- Removable half of a clamp that holds a joystick mount to a vehicle's hand rail.
- Datum: rail axis. The rail is a 30 mm steel tube, powder coated.
- The fixed half has a flat face 0.25 mm beyond the axis, on the outboard side. Its two M5 threads are 26 mm below the axis and 18 mm apart along the rail, 12 mm deep.
- A bar's upper edge is 41 mm below the axis. The joystick housing begins 38 mm inboard.
- The rider's hand rests on top of the rail, so nothing sharp may be there.
- If this clamp alone takes the load, it must not slip along the rail at 300 N.
- Outdoor use, with sweat and rain.
- Four per vehicle, 800 a year.

All threads lie below the rail, so the cap works as a lever. A heel 35 mm below the axis touches the fixed half, the screws pull at 26 mm, and the saddle presses on the tube.

With 3 kN in each screw, the tube gets 6,000 × 9/35 = 1.5 kN. At a friction of 0.2 on both sides, it slips at about 600 N, twice the requirement.

The screws bend the cap most at their own holes. There the moment is 1,540 × 26 = 40 N m on a section 24 mm wide and 9.75 mm thick, or about 105 MPa. 6063-T6 carries that.

The section is constant along the rail, so I saw 35 mm lengths from an extruded profile. Only two 5.5 mm holes remain to be drilled. A step lowers the screw heads, and the corner near the hand has a 4 mm radius. Tumbling removes saw burrs before coating.

The model, in CadQuery:

```python
"""Clamp cap. The origin lies on the rail's axis: X along the rail, Y up, Z outboard."""

import cadquery as cq

TUBE_D = 30
CLAMP_T = 20
CLAMP_GAP = 0.5
CAP_LENGTH = 35
CAP_SCREWS = [(-9, -26), (9, -26)]

FACE = CLAMP_GAP / 2
CAP_SEAT = 10
CAP_SECTION = [(-37, FACE), (-33, FACE), (-33, -FACE), (20, -FACE), (20, -CLAMP_T), (-15, -CLAMP_T), (-20, -CAP_SEAT), (-37, -CAP_SEAT)]  # with a heel that it pries on

cap = (
    cq.Workplane("YZ")
    .polyline(CAP_SECTION)
    .close()
    .extrude(CAP_LENGTH / 2, both=True)
    .edges("|X and <Z")
    .fillet(4)
    .faces("<Y")
    .edges("<Z")
    .fillet(2)
)
rail = cq.Workplane("YZ").circle(TUBE_D / 2).extrude(CAP_LENGTH, both=True)
screws = cq.Workplane("XY").pushPoints(CAP_SCREWS).circle(5.5 / 2).extrude(30, both=True)

result = cap.cut(rail).cut(screws)
```
